- Sets the lowest position of a small lift slide that runs on an upright ⌀8 rod.
- It stands round the rod on a flat milled face, z = 0, where the rod's hole has a chamfer about 9 mm across.
- A rubber ring, 8 × 13 × 6 mm, lies on top of it. The slide's underside must meet the ring at z 117.
- Only 3 mm below that position, the slide's fork would strike another plate.
- The drive can press down with 40 N.
- It is threaded over the rod's free end during assembly, and must not scrape the ground surface.
- It stands in a tower that is open at the front, beside acidified samples. Eighty a year are needed.

The length does the work here: 117 less the 6 mm ring gives 111 mm. Only 3 mm remain before the fork strikes, so the stop should come from one solid length and not from a collar that can slip.

A sawn piece of 6061-T6 tube is enough. Its 9 mm bore leaves 0.5 mm round the rod, so it drops on without scraping, and its wall stands on the flat outside the chamfer. The outside is 12 mm, which supports the 13 mm ring almost to its edge.

That is a wall of 1.5 mm and a section of 49 mm². The drive's 40 N loads it with 0.8 N/mm², so strength decides nothing. The rod inside keeps it upright, and it needs no fastening. Tumbling takes off the saw's burrs; anodising protects it from acid vapour.

CAD program (build123d, mm):

```python
"""Lower stop tube. Stands on the tower's foot and carries the lower buffer, which stops the fork 3 above the guide plate."""

from build123d import *

STROKE = 100
FOOT_TOP = 167
HEAD_Z = 503
CARRIAGE_Z = 384
CARRIAGE_LENGTH = 76
BUFFER, STOP_TUBE = (13, 6), (9, 12)
BUFFER_Z = (CARRIAGE_Z - STROKE - BUFFER[1], CARRIAGE_Z + CARRIAGE_LENGTH)
STOP_TUBE_Z = [(FOOT_TOP, BUFFER_Z[0]), (BUFFER_Z[1] + BUFFER[1], HEAD_Z)]
UP = (Align.CENTER, Align.CENTER, Align.MIN)


def make_ring(inside, outside, height):
    """A plain tube that stands on z = 0."""
    with BuildPart() as ring:
        Cylinder(outside / 2, height, align=UP)
        Hole(inside / 2)
    return ring.part


result = make_ring(*STOP_TUBE, STOP_TUBE_Z[0][1] - STOP_TUBE_Z[0][0])
```
